Each boom's electric plug is pushed by hand into a socket inside the wing, through a bay in the underside. Design the cover that closes the bay and keeps the plug home.

Datum: on the wing's underside below the plug's mating face; x across the plug, y away from the socket, z up into the wing. The bay is 72 wide and runs from y −9 to 73. The plug's body is 67 wide, from y 0 to 16 and z 8 to 23.4; its nose engages by 6. The leads leave its back between x ±29 and must get out of the bay beyond y 48, down into the boom. The boom's shell meets the wing at y 59; 25 mm further down its side bulges to y 50.

The cover seats at z 0.95 on four posts for 2.2 mm screws, at x ±31.5, y −3.9 and 43.1.

Plug and leads only shake; bolts elsewhere carry the boom. Airflow and rain pass outside. 120 a year.

A plug held only by friction can creep out under vibration, so the cover itself has to block it. Two lugs rise 19 mm from the plate, one at each end of the plug. Each has a step 0.3 mm below the body and a stop 0.3 mm behind it. The plug can then back out by 0.3 of its 6 mm at most.

The lugs are 4 mm wide and leave 59 mm between them for the leads. If the plug is more than 1.3 mm short of home, the cover will not close, which shows the mistake.

The plate is 70.8 × 56 mm and 1.6 mm thick, and stands 0.65 mm proud of the wing. It stops at y 47.6, so the leads have the rest of the bay. But the boom covers the bay only from y 59, so the plate alone would leave a strip 11 mm wide and 72 mm long open to air and rain. A longer plate would not pass the boom's side on its way up, so weatherproof tape closes the strip. A new piece, 50 mm wide and 100 mm long, goes on each time the cover is fitted, from plate to boom and pressed into the corner at both ends. It laps the plate by 15 mm and the boom by about 24. It also hides the two screws nearest the boom, so it is peeled off before the cover is undone.

Plate and lugs are one print in PA12, filled and painted.

CAD program (build123d, mm):

```python
"""Plug cover."""

from collections import namedtuple
from functools import cache
from build123d import *

SKIN = 0.8
BOND = 0.15  # glue line between a shell and what lies in it
Connector = namedtuple("Connector", "body nose")
PLUG = Connector((67, 15.4, 16), (52.8, 11, 6))  # D-sub, shell size D
BOOM_PLUG_Z = 8
PLUG_BAY = (72, 82)
PLUG_BAY_Y = 32
PLUG_COVER = (PLUG_BAY[0] - 1.2, 56)  # passes the boom's side; weatherproof tape closes the strip from here to the boom
PLUG_SCREWS = (63, 47)
PLUG_LUG = (4, 6, 20)
COVER_T = 1.6
COVER_SEAT = -SKIN - BOND
SIDES = (1, -1)  # left, right


def grid(dx, dy):
    return [(i * dx / 2, j * dy / 2) for i in (-1, 1) for j in (-1, 1)]


def outline(points, radius=0):
    face = Face(Wire.make_polygon(points))
    face = face if face.normal_at().Z > 0 else -face
    return face.fillet_2d(radius, face.vertices()) if radius else face


def window(x, y, width, high, radius=0):
    corners = grid(width, high)
    return outline([(x + corners[k][0], y + corners[k][1]) for k in (0, 2, 3, 1)], radius)


def cut_holes(*holes):
    """x, y and diameter, in the sketch that is open."""
    for x, y, d in holes:
        with Locations((x, y)):
            Circle(d / 2, mode=Mode.SUBTRACT)


PLUG_COVER_Y = PLUG_BAY_Y - (PLUG_BAY[1] - 1.2 - PLUG_COVER[1]) / 2


def plug_screws():
    return [(x, PLUG_COVER_Y + y) for x, y in grid(*PLUG_SCREWS)]


@cache
def make_plug_cover():
    """Two lugs stand behind the plug and keep it home; the leads pass between them."""
    x, y = (PLUG.body[0] - PLUG_LUG[0]) / 2, PLUG.body[2] + 0.3
    with BuildPart() as cover:
        with BuildSketch(Plane.XY.offset(-COVER_SEAT)):
            add(window(0, PLUG_COVER_Y, *PLUG_COVER, 2.4))
            cut_holes(*[(u, v, 2.5) for u, v in plug_screws()])
        extrude(amount=-COVER_T)
        for side in SIDES:
            with BuildSketch(Plane.YZ.offset(side * x)):
                Polygon((4, 0), (y + PLUG_LUG[1] + 6, 0), (y + PLUG_LUG[1], PLUG_LUG[2]), (y + 1, PLUG_LUG[2]), (y, PLUG_LUG[2] - 3), (y, BOOM_PLUG_Z - 0.3), (4, BOOM_PLUG_Z - 0.3), align=None)
            extrude(amount=PLUG_LUG[0] / 2, both=True)
    return cover.part


result = make_plug_cover()
```
